- Job: joins the front and rear posts at the top of one side of a printer's inner frame, and holds the upper ends of the gantry's lifting screws and guide rods.
- The posts are 40 mm square and stand 1235 mm apart, face to face. The rail's top is level with theirs.
- Distances below are from the front post's face, on the rail's centreline.
- Two bearing plates lie on top, each held by two M8 screws: at 90 and 175 mm, and at 985 and 1070 mm. They are shifted along the rail at assembly until the screws run true.
- Corner brackets sit underneath at both ends, with M8 screws 38 mm from each post.
- A 20 x 40 mm stud meets the underside at 580 mm; its bracket takes an M5 screw at 638 mm.
- The gantry's drives can push one plate sideways with 250 N.
- Chamber air up to 60 °C. Yearly need: 240.

Every joint on this rail lies on its centreline, and two of them must be adjustable along it. Stock slotted profile, 40 x 40 mm in aluminium 6063-T6, does that without a single drilled hole. Nuts in the top slot let the bearing plates slide until the lifting screws run true, and the bottom slot takes all the brackets.

The 40 mm section matches the posts, so the faces lie flush and standard corner brackets fit. The only machining is two square saw cuts, 1235 mm apart. The profile is anodised black.

The sideways push acts close to the ends. The worst place is the screw at 985 mm, which is 250 mm from the rear post. With 250 N there the moment is 250 x 985 x 250 / 1235 = 49.8 N m. The slotted section has about 5.8 cm³, which gives 8.6 MPa, so strength asks for no larger profile.

The part in OpenSCAD (millimetres):

```openscad
// Top side rail.

$fn = 96;

SIDES = [-1, 1];
GRID = 40;
FRAME_FRONT = -765;
FRAME_REAR = 510;
SIDE_L = FRAME_REAR - FRAME_FRONT - GRID;

// Slot sizes of the 40 mm profile
mouth = 8.2;
lip = 4.5;
floor = 12.25;
wide = 20;
core = 6.8;

face = GRID / 2;
knee = lip + 0.075 * GRID;

module slot() {
    half = [
        [face + 1, mouth / 2],
        [face - lip, mouth / 2],
        [face - lip, wide / 2],
        [face - knee, wide / 2],
        [face - floor, wide / 2 - floor + knee]
    ];
    polygon(concat(half, [for (i = [len(half) - 1 : -1 : 0]) [half[i][0], -half[i][1]]]));
}

// A slotted aluminium profile, one grid wide in x and y.
module slotted_section() {
    radius = GRID / 10;
    difference() {
        offset(r = radius) square(GRID - 2 * radius, center = true);
        circle(d = core);
        for (angle = [0 : 90 : 270])
            rotate(angle) slot();
        for (i = SIDES, j = SIDES)
            translate([i, j] * (GRID - 10) / 2) square(5, center = true);
    }
}

linear_extrude(height = SIDE_L) slotted_section();
```
